- Carries an end-stop bumper at the drive end of a linear slide, so that the carriage is caught before it reaches the screw's bearing.
- Datum: the drive plate's inner face. The plate is 10 thick, with a 4.5 hole on the post's axis.
- The bumper's seat is 16 across and lies 38 mm from the datum. An M3 screw through the bumper holds it, entering 7 mm.
- Worst push: 2.7 kN along the axis, when a limit signal has failed.
- Nothing else stands within 12 mm of the axis.
- 1200 a year, in dry air.

A push of 2.7 kN along a 38 mm distance needs only a short column. Bright bar of 16 mm in free-cutting steel has the bumper's own diameter, so nearly its whole seat is backed and the outside needs no turning. At the chamfered end with the larger thread, the stress is 2700 / 164 = 16 MPa.

Both ends are faced to 38 mm, since this length sets where the carriage stops. They are chamfered 0.5 mm and tapped in the lathe: M4, 12 deep, for a screw through the plate, and M3, 9 deep, for the bumper's. About 12 mm of solid steel stays between the two holes.

One central screw is enough, because the push presses the post onto the plate and the screw only keeps it there. Zinc plating keeps rust away.

The model, in CadQuery:

```python
"""Stop post. z = 0 is the bumper's seat; the end on the drive plate, the brief's datum, lies at z = 38."""

import math
import cadquery as cq

STROKE = 1300
LENGTH = STROKE + 243
BOX_DEPTH = 45
END_T = 2
BASE_L = LENGTH - BOX_DEPTH - END_T
HOME_X = BASE_L - 107  # middle of the carriage at the drive end of its stroke
OVERTRAVEL = 10  # from each end of the stroke to the bumpers
EASE = 0.5  # chamfer of both ends
PITCH = {3: 0.5, 4: 0.7, 5: 0.8, 6: 1}
THREAD_DEPTH = 12  # blind threads
DRILL_POINT = 140
WING_L = 90
BUMPER_D = 16
BUMPER_L = 14
POST_D, BUMPER_THREAD = BUMPER_D, 9
POST_L = BASE_L - HOME_X - WING_L / 2 - OVERTRAVEL - BUMPER_L


def drill_depth(d, thread):
    return thread + 3 * PITCH[d]


def point_length(d):
    return d / 2 / math.tan(math.radians(DRILL_POINT / 2))


def tapped(d, thread):
    """The room of a blind tapped hole under z = 0: thread, core hole and drill point."""
    core, deep = d - PITCH[d], drill_depth(d, thread)
    return (
        cq.Workplane("XZ")
        .polyline([(0, 0), (0, -deep - point_length(core)), (core / 2, -deep), (core / 2, -thread), (d / 2, -thread), (d / 2, 0)])
        .close()
        .revolve(360, (0, 0), (0, 1))
    )


post = (
    cq.Workplane("XY")
    .circle(POST_D / 2)
    .extrude(POST_L)
    .edges("%CIRCLE")
    .chamfer(EASE)
    .cut(tapped(3, BUMPER_THREAD).rotate((0, 0, 0), (1, 0, 0), 180))
    .cut(tapped(4, THREAD_DEPTH).translate((0, 0, POST_L)))
)

result = post
```
